From inside an open electrical box, an installer turns a catch that sits outside on its back. This part joins hand to catch, and also tells the lid whether the catch is shut. Heights count from the back's outer face, inward negative.

- Catch outside: bore 6.1, closed at +51.5, with a 2.5 cross hole at +9 running along the box.
- Guides: 6.2 holes from 0 to -1.2 and from -37 to -40. On the end of the second lies a 1.6 washer; beside it, lugs 4.1 high stop a 2.5 cross pin at both ends of a quarter turn.
- Lid: its inner face is at -98.3 when shut. A wing on it reaches up to -69.5 and comes within 4.5 of the axis. It must pass when the catch is shut and be blocked when it is open.
- Case wall 8.3 from the axis, on the side away from the wing.
- Pull 250 N, acting 13 off the axis, across the box.
- 8,000 a year.

A single bent rod does both jobs: its straight part turns the catch, and its bent end is handle and lid stop. S355 bar, 6 across, is bent, cross drilled and zinc plated.

The load puts 3,250 Nmm into the rod. At the upper cross hole that is about 175 MPa of bending and 18 of pull, against a yield of 355. The hole runs along the box, near the neutral axis, where it costs least.

The rod ends at +50, 1.5 short of the catch's closed end. The second hole, at -42.85, puts a pin right under the washer, so one pin carries the pull and meets the lugs. It is nearly 39 from the bend, which therefore cannot distort it. The handle lies at -90.5 and reaches 32 along the box when shut, 1.5 beside the wing. A quarter turn lays it across the wing.

The part in CadQuery (millimetres):

```python
"""Hook rod."""

import cadquery as cq

DEPTH = 99.5
ROD_D = 6
ROD_H = 50
ROD_BEND = 9
HANDLE_Z = 9
HANDLE_L = 32
PILLAR_H = -40
CROSS_PIN = 2.5
HOOK_PIN_H = 9
THRUST_T = 1.6
STOP_PIN_H = PILLAR_H - THRUST_T - CROSS_PIN / 2

low = HANDLE_Z - DEPTH
path = (
    cq.Workplane("YZ")
    .moveTo(0, ROD_H)
    .lineTo(0, low + ROD_BEND)
    .tangentArcPoint((ROD_BEND, low), relative=False)
    .lineTo(HANDLE_L, low)
)
pins = (
    cq.Workplane("XZ")
    .pushPoints([(0, HOOK_PIN_H), (0, STOP_PIN_H)])
    .circle(CROSS_PIN / 2)
    .extrude(ROD_D, both=True)
)
rod = (
    cq.Workplane("XY", origin=(0, 0, ROD_H))
    .circle(ROD_D / 2)
    .sweep(path)
    .faces("%PLANE")
    .edges()
    .chamfer(0.5)
    .cut(pins)
)

result = rod
```
